The top section of a stacked grease tank closes the tank, shows the level and lets the owner fill by hand. The datum is the seam with the section below, on the tank's axis.

- Section below: male thread 221 x 3, 14 mm high, on a collar 228 mm wide. A 213 x 2 O-ring seals on its rim, 4.1 mm wide.
- Inside diameter: 200 mm, to match the stack.
- Contents: at least 4 litres. Air must enter as grease is used, without rain collecting at the opening.
- Fill cap: female thread 36 x 2, 20 mm deep, with a 36 x 2 O-ring at its foot.
- A fixed steel paddle hangs inside from three 4.2 mm screws, at 28 and 52 mm from the axis on one line and 40 mm beside their midpoint. Its foot bears at +160.5. It may pass on 9 N m from stirred grease.
- Sun, washing, -20 to 60 °C.
- 2,000 a year.

The level has to show and the piece lives outdoors, so I mould it in smoked polycarbonate with 3.5 mm walls. The sides draw in by 1.5 mm toward the roof for release.

The vent is a 6 mm hole in the side wall at 150 mm. Below it are π x 1² x 1.5 = 4.7 litres, less a little for the taper, and a hole in an upright wall doesn't hold standing rain. The total height is 176 mm plus the neck.

The skirt's inner thread is formed by a ring that unscrews round the core. Over it a groove 1.5 mm deep presses the 2 mm O-ring by 25%.

The paddle pulls and twists on the roof, so eight ribs, 2 mm wide and 6 mm deep, run out under it. Three bosses, 12 mm long with 3.5 mm holes, take the screws. The fill neck stands 16 mm high, off centre, with a bore of about 29 mm.

CAD program (CadQuery, mm):

```python
"""Reservoir."""

import cadquery as cq

TANK_THREAD = (221, 3)
CAP_THREAD = (36, 2)
DRAFT = 1
RING_R, TANK_R, TANK_WALL, SPIGOT = 114, 103.5, 3.5, 14
RESERVOIR_H = 176
ROOF_R = 102
VENT_Z = 150
VENT_D = 6
VENT_RIM = 9
CAP_X = -66
NECK_H = 16
ROOF_RIBS, RIB_TURN, ROOF_RIB = 8, 22.5, (2, 6)
BAFFLE_SCREWS = [(28, 0), (52, 0), (40, -40)]
BOSS_H = 12


def outline(points):
    """A closed face; a third number rounds that corner."""
    corners = [p[:2] for p in points]
    sketch = cq.Sketch().polygon([*corners, corners[0]])
    for x, y, *radius in points:
        if radius:
            sketch = sketch.reset().vertices(cq.selectors.NearestToPointSelector((x, y, 0))).fillet(radius[0])
    return sketch.reset()


THREAD_R, BORE_R = TANK_THREAD[0] / 2, TANK_R - TANK_WALL
RING_EDGE = 0.8


def seal_groove(r, z):
    """For a 2 mm O-ring on the rim of a spigot, whose thread has the radius r. The ring is stretched over the groove's inner wall, and stays there."""
    return [(r - 3.7, z), (r - 3.7, z + 1.5), (r - 1.1, z + 1.5), (r - 1.1, z), (r, z)]


def skirt():
    """The lower end of a tank section, from its bore round the O-ring's groove to its outside."""
    return [(BORE_R + 0.3, SPIGOT + 1.5), (BORE_R + 2, SPIGOT), *seal_groove(THREAD_R, SPIGOT), (THREAD_R, 0),
            (RING_R - RING_EDGE, 0), (RING_R, RING_EDGE), (RING_R - 0.4, SPIGOT + 4.2, 2.5), (TANK_R, SPIGOT + 5.5, 1)]


def tick():
    """The small rib by which the sections are lined up."""
    return (
        cq.Workplane("XZ")
        .polyline([(TANK_R - 1, SPIGOT + 4), (TANK_R + 2.5, SPIGOT + 4), (TANK_R + 1, SPIGOT + 20), (TANK_R - 1, SPIGOT + 20)])
        .close()
        .extrude(1, both=True)
    )


roof, neck = RESERVOIR_H - TANK_WALL, CAP_THREAD[0]
profile = outline([*skirt(), (ROOF_R, RESERVOIR_H, 8), (0, RESERVOIR_H), (0, roof), (ROOF_R - TANK_WALL, roof, 4.5)])
reservoir = cq.Workplane("XZ").placeSketch(profile).revolve(360, (0, 0, 0), (0, 1, 0)).union(tick())

# the shallow field round the vent
field = (
    cq.Workplane("XZ")
    .polyline([(ROOF_R - 0.1, 135), (TANK_R + 1, 135), (TANK_R + 1, RESERVOIR_H), (ROOF_R - 0.6, RESERVOIR_H)])
    .close()
    .revolve(38, (0, 0, 0), (0, 1, 0))
    .rotate((0, 0, 0), (0, 0, 1), -19)
)
reservoir = reservoir.cut(field)

reservoir = reservoir.union(cq.Workplane("XY", origin=(CAP_X, 0, RESERVOIR_H)).circle(neck / 2).extrude(NECK_H))
reservoir = reservoir.cut(
    cq.Workplane("XY", origin=(CAP_X, 0, roof)).circle((neck - 7) / 2).extrude(TANK_WALL + NECK_H, taper=DRAFT)
)

wide, high = ROOF_RIB
rib = (
    cq.Workplane("YZ", origin=(8, 0, 0))
    .polyline([(-wide / 2, roof + 1), (wide / 2, roof + 1), (wide / 2 - 0.2, roof - high), (0.2 - wide / 2, roof - high)])
    .close()
    .extrude(ROOF_R - TANK_WALL - 7.8)
)
for i in range(ROOF_RIBS):
    reservoir = reservoir.union(rib.rotate((0, 0, 0), (0, 0, 1), RIB_TURN + i * 360 / ROOF_RIBS))

bosses = cq.Workplane("XY", origin=(0, 0, roof)).transformed(rotate=(0, 0, RIB_TURN)).pushPoints(BAFFLE_SCREWS)
reservoir = reservoir.union(bosses.circle(9.5 / 2).extrude(-BOSS_H, taper=DRAFT))
reservoir = reservoir.cut(bosses.circle(3.5 / 2).extrude(-BOSS_H))

reservoir = reservoir.union(cq.Workplane("YZ", origin=(ROOF_R - 2, 0, VENT_Z)).circle(VENT_RIM / 2).extrude(2.6))
reservoir = reservoir.cut(cq.Workplane("YZ", origin=(TANK_R, 0, VENT_Z)).circle(VENT_D / 2).extrude(-8))

result = reservoir
```
